- Limits the stroke of a robot's tool shaft. One sits near each end of the shaft and strikes the end of a nut.
- Shaft: 16 h7, hardened, with ball grooves along it; nothing may be cut into it.
- The fitter sets the position along the shaft and must be able to reset it.
- Upper nut: a polyurethane buffer ring, 17 mm inside and 30 mm outside. Lower nut: a steel face 28 mm across.
- The lift drive can push with 690 N at its peak.
- The complete part must pass through a 34 mm hole round the shaft.
- The lower one works close to the customer's parts, indoors; no paint or plating that could flake.
- 6,000 a year.

Nothing may be cut into the shaft, so the collar has to grip by friction. I turn it from 303 stainless bar, which needs no coating: 30 mm across, 10 mm high, bore 16 mm. At 30 mm it matches the buffer and still passes the 34 mm hole with 2 mm to spare, or 1.3 mm at the screw's head.

One slit of 1.5 mm and one M3 screw close it. The screw lies across the slit, 11.5 mm from the axis, with its head sunk into the rim so that it hardly stands out. An M3 × 10 finds nearly 6 mm of thread beyond the slit, about twice its diameter.

The ball grooves take away some of the gripping surface. Whether one M3 holds 690 N must be tested on a real shaft.

CAD program (build123d, mm):

```python
"""Stop collar."""

import math
from collections import namedtuple
from build123d import *

FRONT = (0, -1, 0)
PITCH = {3: 0.5, 4: 0.7, 5: 0.8, 8: 1.25}  # ISO metric coarse
CLEAR = {3: 3.4, 4: 4.5, 5: 5.5, 8: 9}  # ISO 273 medium
LEAD_IN = 0.5


def slope(degrees):
    return math.tan(math.radians(degrees))


Holes = namedtuple("Holes", "at way d depth kind", defaults=["drill"])
SHAFT_D = 16
COLLAR_D, COLLAR_H, COLLAR_SLIT, COLLAR_SCREW_X, COLLAR_SEAT = 30, 10, 1.5, 11.5, 3.5
COLLAR_HOLES = {
    "shank": Holes([(COLLAR_SCREW_X, COLLAR_SEAT, COLLAR_H / 2)], FRONT, CLEAR[3], COLLAR_SEAT),
    "clamp": Holes([(COLLAR_SCREW_X, 0, COLLAR_H / 2)], FRONT, 3, 10.5, "tap through"),
}


def turned(*profile):
    """A solid of revolution about z, from (radius, z) corners."""
    return Solid.revolve(Face(Wire.make_polygon([(r, 0, z) for r, z in profile])), 360, Axis.Z)


def drill_size(holes):
    return round({"tap": holes.d - PITCH.get(holes.d, 0), "ream": holes.d - 0.2}.get(holes.kind.split()[0], holes.d), 1)


def drill_depth(holes):
    """How deep the drill's full diameter goes."""
    return holes.depth + {"tap": 1.6 * PITCH.get(holes.d, 0), "ream": 1}.get(holes.kind, 0)


def seats(holes, above=0):
    """A place on each hole's axis, so far above its mouth, with z pointing out."""
    return [Plane(Vector(p) - Vector(holes.way) * above, z_dir=-Vector(holes.way)).location for p in holes.at]


def drill(*patterns):
    """Cuts the holes from the part that is being built; blind ones end in the drill's point."""
    cutters = []
    for holes in patterns:
        r, core, deep = holes.d / 2, drill_size(holes) / 2, drill_depth(holes)
        end = [(0, -deep - core * slope(20))] if holes.kind in ("tap", "ream", "blind") else [(0, -deep)]
        pilot = [(core, -holes.depth), (core, -deep)] if deep > holes.depth else []
        cutter = turned((0, 0.01), (r, 0.01), (r, -holes.depth), *pilot, *end)
        cutters += [place * cutter for place in seats(holes)]
    add(cutters, mode=Mode.SUBTRACT)


def prism(outline, start, end, draft=0):
    """An outline, drawn out from one height to another, leaning in by the draft."""
    face = Pos(0, 0, start) * outline.face()
    if not draft:
        return Solid.extrude(face, (0, 0, end - start))
    return Solid.extrude_taper(face if face.normal_at().Z * (end - start) > 0 else -face, (0, 0, end - start), draft)


def outline(corners, radius=0):
    """A polygon with round corners; a corner may bring its own radius."""
    with BuildSketch(mode=Mode.PRIVATE) as sketch:
        Polygon(*[c[:2] for c in corners], align=None)
        for c in corners:
            if r := (c[2] if len(c) > 2 else radius):
                fillet(sketch.vertices().sort_by_distance((*c[:2], 0))[0], r)
    return sketch.face() if sketch.face().normal_at().Z > 0 else -sketch.face()


def oblong(x0, x1, y0, y1, radius=0):
    return outline([(x0, y0), (x1, y0), (x1, y1), (x0, y1)], radius)


r, bore, c, mouth = COLLAR_D / 2, SHAFT_D / 2, LEAD_IN, (COLLAR_SCREW_X, COLLAR_D / 2, COLLAR_H / 2)
with BuildPart() as collar:
    with BuildSketch(Plane.XZ):
        Polygon((bore + c, 0), (r - c, 0), (r, c), (r, COLLAR_H - c), (r - c, COLLAR_H), (bore + c, COLLAR_H), (bore, COLLAR_H - c), (bore, c), align=None)
    revolve(axis=Axis.Z)
    add(prism(oblong(0, r + 1, -COLLAR_SLIT / 2, COLLAR_SLIT / 2), 0, COLLAR_H), mode=Mode.SUBTRACT)
    drill(Holes([mouth], FRONT, 6, r - COLLAR_SEAT))  # for the clamp screw's head
    drill(COLLAR_HOLES["shank"])
    drill(COLLAR_HOLES["clamp"])

result = collar.part
```
